The last gear in the foot of a toy robot turns the wheel axle. It meshes with a 10-tooth pinion of module 0.5, 20° and profile shift +0.4, at a centre distance of 10.75 mm. Measured along the axle from the face of its 3.4 mm collar, the pinion runs from −0.1 to 3.2 mm, where a wheel 18.6 mm across begins on the pinion's shaft. The axle is 2.4 mm thick and knurled beside the collar, and 2 mm beyond. The floor of the foot lies 9 mm from the axle's centre. The stage must reduce 3.3:1 and carry 25 mN m at about 150 rpm, and 100 mN m when stalled, in grease. 200,000 a year.

A reduction of 3.3 from 10 teeth gives 33 teeth, and the centre distance then fits: 0.5 × (10 + 33) / 2 = 10.75 mm. The pinion is shifted +0.4, so this gear is shifted −0.4. Its tips come out at 17.1 mm across, 0.45 mm clear of the floor.

At stall the tooth force is 0.1 N m / 8.25 mm = 12 N. With sharp corners at the root the teeth would be only 0.74 mm thick there, the form factor about 0.18 and the root stress 12 / (2.3 × 0.5 × 0.18) = 58 MPa. Acetal yields at about 65 MPa, which leaves too little for a sharp corner. So the roots have a radius of 0.2 mm, which ends just below the reach of the pinion's tips. The form factor is then about 0.23 and the stress 12 / (2.3 × 0.5 × 0.23) = 45 MPa, which acetal carries. It also runs quietly with little grease, and moulding makes the teeth at no extra cost.

The face is 2.3 mm wide. It lies wholly on the pinion and stays 0.9 mm short of the neighbouring wheel. The bore is 2.37 mm, a press of 0.03 mm on the knurled step, with a lead-in at the end that meets the collar. The gear slides freely over the 2 mm part of the axle before it is pressed home.

The model, in CadQuery:

```python
"""Axle gear, about z. The face of the axle's collar lies at z = -6.2, and the gear stands on it toward +z."""

import math
import cadquery as cq


def press_bore(d, mouth, floor):
    """A bore along z from its mouth, with a lead-in, to its floor; here the floor lies beyond the gear, so the bore runs right through."""
    step = math.copysign(1, floor - mouth)
    return (
        cq.Workplane("XZ")
        .polyline([(0, mouth - step), (d / 2 + 0.3, mouth - step), (d / 2 + 0.3, mouth), (d / 2, mouth + 0.4 * step), (d / 2, floor), (0, floor)])
        .close()
        .revolve(360, (0, 0, 0), (0, 1, 0))
    )


def teeth(count, shift, h0, h1, backlash=0.06):
    """An involute gear about z, with a tooth on +x."""
    pitch, angle = MODULE * count / 2, math.radians(20)
    base, root, tip = pitch * math.cos(angle), pitch + MODULE * (shift - 1.25), pitch + MODULE * (shift + 1)
    middle = (base + tip) / 2

    def involute(r):
        a = math.acos(min(base / r, 1))
        return math.tan(a) - a

    def half(r):
        return (math.pi * MODULE / 2 + 2 * shift * MODULE * math.tan(angle) - backlash) / (2 * pitch) + involute(pitch) - involute(r)

    def at(k, r, s):
        t = 2 * math.pi * k / count + s * half(r)
        return r * math.cos(t), r * math.sin(t)

    rim = cq.Workplane("XY", origin=(0, 0, h0)).moveTo(*at(0, root, -1))
    for k in range(count):
        rim = (
            rim.lineTo(*at(k, base, -1))
            .threePointArc(at(k, middle, -1), at(k, tip, -1))
            .lineTo(*at(k, tip, 1))
            .threePointArc(at(k, middle, 1), at(k, base, 1))
            .lineTo(*at(k, root, 1))
        )
        if k < count - 1:
            rim = rim.lineTo(*at(k + 1, root, -1))
    return rim.close().extrude(h1 - h0)


MODULE = 0.5
AXLE_TEETH = 33
SHIFT = 0.4  # of the pinions' teeth; the wheels' are shifted back by as much
ROOT_R = 0.2  # at the teeth's roots; it ends just below the reach of the pinion's tips
GEAR_SEAT = 2.4
GEAR_X = (-6.2, -3.9)

gear = (
    teeth(AXLE_TEETH, -SHIFT, *GEAR_X)
    .edges("|Z")
    .filter(lambda edge: math.hypot(edge.Center().x, edge.Center().y) < MODULE * (AXLE_TEETH / 2 - SHIFT - 1))  # only the roots' corners lie so far in
    .fillet(ROOT_R)
    .cut(press_bore(GEAR_SEAT - 0.03, GEAR_X[0], 0))
)

result = gear
```
